A cylinder rod has to drive a yoke whose guide never lines up exactly with it. This piece makes the link and must let the rod shift 0.5 mm in any direction across its axis, with next to no play along it.

Going forward from the rod's end: the rod is 10 mm, tapped M6, 14 deep. An 18 × 6.4 × 1.6 washer lies on it. Then comes the yoke's web, 7 mm thick with a 10 mm hole, and in front of that a 17.5 mm recess, 7 mm deep. An M6 × 25 countersunk screw holds everything to the rod, and nothing may stand out of the recess. The rod pushes with 393 N through the washer and pulls with 330 N through your part. 600 a year.

The screw must clamp hard onto the rod while the yoke stays free, so the part is a spacer with a flange. It is turned from 303 stainless bar.

The neck is 9 mm in the 10 mm hole, which gives the 0.5 mm float each way. It is 7.15 mm long against a 7 mm web, so the screw tightens on the neck and leaves the yoke 0.15 mm of axial play. The neck's chamfered end, 8.4 mm outside and 6.4 mm inside, has only 23 mm² on the washer. The usual 10 N·m for an M6 screw, about 9 kN, would load it with 390 MPa; annealed 303 yields from about 200 MPa, and the neck would shorten into the play. So the screw is tightened to 4 N·m, with thread locker: about 3.6 kN, or 155 MPa, and still over ten times the pull.

The flange is 16 mm across and has 0.75 mm to spare all round in the recess, more than the float. On the pull stroke it bears on the ring between 10 and 16 mm: 330 N / 122 mm² = 2.7 MPa. Its 4.5 mm thickness takes the countersink for the screw's head, which ends flush with it. At 11.65 mm overall the bush stays about 2.4 mm below the yoke's front face.

The part in CadQuery (millimetres):

```python
"""Coupling bush."""

import cadquery as cq

EDGE = 0.3
YOKE_WEB = 7
COUPLING_D, COUPLING_FLANGE_D, COUPLING_FLANGE_T, COUPLING_PLAY = 9, 16, 4.5, 0.15  # floats 0.5 each way across the rod
COUPLING_NECK = YOKE_WEB + COUPLING_PLAY
SUNK_HEAD_D = 13.44
WASHER_BORE = 6.4

result = (
    cq.Workplane("XY")
    .circle(COUPLING_D / 2)
    .extrude(COUPLING_NECK)
    .faces("<Z")
    .edges()
    .chamfer(EDGE)
    .faces(">Z")
    .workplane()
    .circle(COUPLING_FLANGE_D / 2)
    .extrude(COUPLING_FLANGE_T)
    .faces(">Z")
    .edges()
    .chamfer(EDGE)
    .faces(">Z")
    .workplane()
    .cskHole(WASHER_BORE, SUNK_HEAD_D, 90)
)
```
